A camera looks down into a parts tray from a post, and this part joins its tilting carrier to the clamp on the post. With the clamp's flat front face and its top edge as datum, the clamp is 50 mm wide and 20 mm tall and has two M5 threads 30 mm apart, 10 mm below the edge; the carrier is 58 mm wide, and its tilt axis, with an M5 thread in each end, lies 35 mm in front of the face and 41 mm above the edge. Camera and lens weigh 0.3 kg with their centre about 80 mm in front of the tilt axis, the set angle must hold indoors for months, and 50 are needed a year.

The load is tiny: 3 N at 115 mm from the clamp is 0.35 N m. What matters is that the camera stays where it is set, and that two ears can clamp the carrier from both sides.

A U bent from one 3 mm sheet of 5052-H32 does this with two folds and no welding. It is 64 mm wide outside, so the carrier's 58 mm fits between the ears. A screw through each ear pulls the sheet onto the carrier's end, and friction holds the tilt.

The back is only 24 mm tall, enough for the two 5.5 mm clamp holes. The ears rise past it to the tilt axis. Their tall part starts 8 mm in front of the back face, clear of the 6 mm outer bend radius, so the fold has one straight length. The ears lean forward to the pivot, and their upper corners are rounded. Paint finishes it.

The model, in build123d:

```python
"""Camera yoke. The origin is the middle of the post's top, level with the clamp's top edge and 25 mm behind its front face; the camera lies toward -y."""

from dataclasses import dataclass
from math import dist, radians, tan
from build123d import *

CLAMP, CLAMP_HEIGHT, YOKE_SCREWS = 50, 20, 30
YOKE_WIDTH, YOKE_THICK, YOKE_EAR, CAMERA_PIVOT = 64, 3, 11, (-60, 41)  # pivot: y and z from the top of the post
PITCH = {2: 0.4, 2.5: 0.45, 3: 0.5, 4: 0.7, 5: 0.8, 6: 1, 8: 1.25, 10: 1.5, 12: 1.75}
TO_X = Rot(0, 90, 0)
FROM_Y = Rot(90, 0, 0)
SIDES = (1, -1)


@dataclass
class Holes:
    """A pattern of like holes. Each place lies at a mouth, with its z pointing out of the piece."""
    places: list
    d: float
    depth: float
    thread: float = 0  # tapped length
    pitch: float = 0  # of a fine thread
    sink: float = 0
    reamed: bool = False
    flat: bool = False

    @property
    def drill(self):
        if not self.thread:
            return self.d
        core = self.d - (self.pitch or PITCH[self.d])
        return round(core + 0.001, 1 if core > 3 else 2)


def outline(corners, plane=Plane.XY):
    """A sketch through corners (u, v); a third number rounds the corner, or chamfers it if negative."""
    points = []
    for k, (u, v, *size) in enumerate(corners):
        if size and size[0] < 0:
            for other in (corners[k - 1], corners[(k + 1) % len(corners)]):
                share = -size[0] / dist((u, v), other[:2])
                points.append((u + (other[0] - u) * share, v + (other[1] - v) * share))
        else:
            points.append((u, v))
    with BuildSketch(plane) as sketch:
        Polygon(*points, align=None)
        for u, v, *size in corners:
            if size and size[0] > 0:
                fillet(sketch.vertices().sort_by_distance((u, v, 0))[0], size[0])
    return sketch.sketch


def revolved(profile, mode=Mode.ADD):
    """Revolves corners (radius, z) about z."""
    revolve(outline(profile, Plane.XZ), Axis.Z, mode=mode)


def drilled(*patterns):
    for holes in patterns:
        r, core = holes.d / 2, holes.drill / 2
        mouth = [(holes.sink / 2 + 1, 1), (r, r - holes.sink / 2)] if holes.sink else [(r, 0.2)]
        wall = [(r, -holes.thread), (core, -holes.thread), (core, -holes.depth)] if 0 < holes.thread < holes.depth else [(r, -holes.depth)]
        point = 0 if holes.flat else core / tan(radians(59))
        with BuildPart(mode=Mode.PRIVATE) as hole:
            revolved([(0, mouth[0][1]), *mouth, *wall, (0, -holes.depth - point)])
        with Locations(*holes.places):
            add(hole.part, mode=Mode.SUBTRACT)


def mirrored(half):
    return half + [(-u, *rest) for u, *rest in reversed(half)]


def yoke_screw_places(y):
    return [Pos(x * YOKE_SCREWS / 2, y, -CLAMP_HEIGHT / 2) * FROM_Y for x in SIDES]


def channel_section(width, depth, thickness, radius, plane):
    """A bent U that opens toward -v, its outer back on v = 0."""
    inner = width / 2 - thickness
    return outline([*mirrored([(width / 2, -depth), (width / 2, 0, radius + thickness)]),
                    *mirrored([(-inner, -depth), (-inner, -thickness, radius)])], plane)


def yoke_ear_corners():
    """Side view of the yoke, in y and z."""
    back, (y, z) = -CLAMP / 2, CAMERA_PIVOT
    return [(back, -CLAMP_HEIGHT), (back, 4), (back - 8, 4), (y + YOKE_EAR - 2, z + YOKE_EAR, 8), (y - YOKE_EAR - 2, z + YOKE_EAR, 8), (back - 24, -CLAMP_HEIGHT, 4)]


with BuildPart() as piece:
    extrude(channel_section(YOKE_WIDTH, 60, YOKE_THICK, YOKE_THICK, Plane((0, -CLAMP / 2, 0))), 60, both=True)
    extrude(outline(yoke_ear_corners(), Plane.YZ), YOKE_WIDTH, both=True, mode=Mode.INTERSECT)
    drilled(Holes(yoke_screw_places(-CLAMP / 2 - YOKE_THICK), 5.5, YOKE_THICK), Holes([Pos(YOKE_WIDTH / 2, *CAMERA_PIVOT) * TO_X], 5.5, YOKE_WIDTH))

result = piece.part
```
